A drone's battery tray hangs from two round rods, and this eye is the link: four per aircraft, 8,000 a year. Datum: the rod's axis.

The rod is 10 mm across and is pushed through the eye at assembly, then drawn out again for service, so it must slide. The top of the tray lies 10.5 mm below the axis. One M2.5 × 5 screw comes up through the 1.5 mm tray into a threaded insert, which takes a 3.5 mm hole and is 3 mm long.

On one side a rubber grommet on the rod has its face 5.1 mm from the screw's axis. The eye should come to rest against it, so that the tray cannot wander along the rods. A plate lies 12 mm above the axis.

Tray and battery weigh about 0.6 kg. At full thrust, with the battery slid forward, that makes up to 7 N on one eye.

With only 7 N to carry, plain PA6 is strong enough, and it slides well on the rod. Moulding gives eye and boss in one shot at 8,000 a year.

The bore is 10.3 mm at its middle and opens slightly toward both ends. That is the draft for a mould that parts at mid-width, and with the bevelled mouths it also leads the rod in. The wall is 1.8 mm, so the ring reaches 7 mm from the axis, well below the plate.

The eye is 10 mm wide, 5 mm to each side of the screw. That leaves 0.1 mm to the grommet's face, so the tray is stopped almost at once.

The boss is 6.4 mm across and ends 10.5 mm below the axis, on the tray. Its hole is 4 mm deep: the screw enters 3.5 mm, and 1.35 mm of plastic remains between hole and bore.

The part in CadQuery (millimetres):

```python
"""Tray eye."""

import cadquery as cq

insert_hole = 3.5
rod_d = 10
eye_w = 10
eye_drop = 10.5
eye_wall = 1.8
eye_bore = rod_d + 0.3


def flipped(points, sx, sy):
    return [(sx * x, sy * y) for x, y in points]


def make_tray_eye():
    """The rod's axis is Z; the boss stands on the tray at Y = -10.5."""
    side = [
        (eye_bore / 2, 0),
        (eye_bore / 2 + 0.05, eye_w / 2 - 0.5),
        (eye_bore / 2 + 0.5, eye_w / 2),
        (eye_bore / 2 + eye_wall - 0.1, eye_w / 2),
        (eye_bore / 2 + eye_wall, 0),
    ]
    eye = (
        cq.Workplane("XZ")
        .polyline(side + flipped(side[-2:0:-1], 1, -1))
        .close()
        .revolve(360, (0, 0, 0), (0, 1, 0))
    )
    tray = cq.Workplane("XZ", origin=(0, -eye_drop, 0))
    boss = tray.circle(3.2).extrude(-(eye_drop - eye_bore / 2 - 0.5))
    bore = tray.circle(insert_hole / 2).extrude(-4)
    return eye.union(boss).cut(bore)


result = make_tray_eye()
```
